The last wheel of a toy robot's foot gearbox sits on the 2 mm steel axle that drives the tyres, and must turn with it; the axle is knurled under the gear. A pinion of module 0.5 drives it from 9 mm away; the pinion has 10 teeth, a 20° pressure angle and a profile shift of +0.3, and the ratio is 2.6:1. A stalled motor puts 30 mN m on the axle. Along the axle there is 6.4 mm between a boss of the case and the lid, and the axle floats 0.2 mm each way. The preceding wheel, 13.7 mm across, turns on the pinion's shaft from 0.8 to 2.8 mm above that boss. The box is greased and closed. 200,000 a year.

Ten teeth at 2.6:1 call for 26 here, and (10 + 26) x 0.5 / 2 gives the 9 mm. The pinion's shift of +0.3 is matched with -0.3. At stall a tooth carries 30 / 6.5 = 4.6 N; at the tip that is 1.1 mm above a root 0.7 mm thick, and with a face 2.8 mm wide it makes 6 x 4.6 x 1.1 / (2.8 x 0.7²) = 22 MPa in bending, a third of acetal's yield stress. Moulded acetal teeth also run quietly in grease.

A bore only 2.8 mm long would be a short grip on the axle, so a hub adds 3 mm on the case side. The preceding wheel comes within 9 - 6.85 = 2.15 mm of the axle's middle, so the hub is 3.7 mm across and passes it by 0.3 mm. The bore is 1.94 mm, a press fit on the knurl of the 2 mm axle.

The whole gear is 5.8 mm long, which leaves 0.6 mm for the float. Three gates feed the web evenly to keep it round. They sit in dimples 0.5 mm deep, so their stubs cannot touch the lid.

The model, in CadQuery:

```python
"""Axle gear. Z runs along the axle toward the lid; z = 0 is the toothed part's face on the hub's side, 3.2 mm above the case's boss."""

import math
import cadquery as cq

GATE_SINK = 0.5  # depth of the dimples, flats and notches that keep the stubs of gates from rubbing


def toward(start, length, angle):
    """The place at a length and an angle from another."""
    return start[0] + length * math.cos(math.radians(angle)), start[1] + length * math.sin(math.radians(angle))


AXLE_D = 2
MODULE, PRESSURE_ANGLE, SHIFT, BACKLASH = 0.5, 20, 0.3, 0.08
STAGES = [(8, 24), (10, 24), (10, 26), (10, 26)]  # pinion, wheel; from the motor
LAST_GEAR_W = 2.8
GEAR_GATES, GATE_DIMPLE_D = [toward((0, 0), 3.4, angle) for angle in (60, 180, 300)], 1.8  # a wheel's pin gates lie in dimples of its flat side


def gear_outline(teeth, shift):
    """Involute teeth about the origin, one of them on +x."""
    angle, pitch = math.radians(PRESSURE_ANGLE), MODULE * teeth / 2
    base, root, tip = pitch * math.cos(angle), pitch - MODULE * (1.25 - shift), pitch + MODULE * (1 + shift - 0.1 * (shift > 0))
    thickness = MODULE * (math.pi / 2 + 2 * shift * math.tan(angle)) - BACKLASH

    def flank(r, tooth, way):
        roll = math.acos(min(base / r, 1))
        half = thickness / (2 * pitch) + math.tan(angle) - angle - math.tan(roll) + roll
        return toward((0, 0), r, 360 * tooth / teeth + way * math.degrees(half))

    middle = (base + tip) / 2
    outline = cq.Workplane("XY").moveTo(*flank(root, 0, -1))
    for tooth in range(teeth):
        outline = (
            outline.lineTo(*flank(base, tooth, -1))
            .threePointArc(flank(middle, tooth, -1), flank(tip, tooth, -1))
            .lineTo(*flank(tip, tooth, 1))
            .threePointArc(flank(middle, tooth, 1), flank(base, tooth, 1))
            .lineTo(*flank(root, tooth, 1))
        )
        if tooth < teeth - 1:
            outline = outline.lineTo(*flank(root, tooth + 1, -1))
    return outline.close()


hub = (
    cq.Workplane("XY", origin=(0, 0, -3))
    .circle(3.7 / 2)
    .extrude(3 + LAST_GEAR_W)
)
wheel = gear_outline(STAGES[3][1], -SHIFT).extrude(LAST_GEAR_W).union(hub)

# The bore, flared at the hub's end
bore = cq.Workplane("XY", origin=(0, 0, -3)).circle((AXLE_D - 0.06) / 2).extrude(3 + LAST_GEAR_W)
wheel = wheel.cut(bore)
wheel = wheel.faces("<Z").edges(cq.selectors.RadiusNthSelector(0)).chamfer(0.15)

# Gate dimples in the wheel's flat side
dimple = cq.Solid.makeCone(
    GATE_DIMPLE_D / 2 - GATE_SINK * math.tan(math.radians(15)), GATE_DIMPLE_D / 2, GATE_SINK
)
dimples = (
    cq.Workplane("XY", origin=(0, 0, LAST_GEAR_W - GATE_SINK))
    .pushPoints(GEAR_GATES)
    .eachpoint(lambda loc: dimple.moved(loc), True)
)

result = wheel.cut(dimples)
```
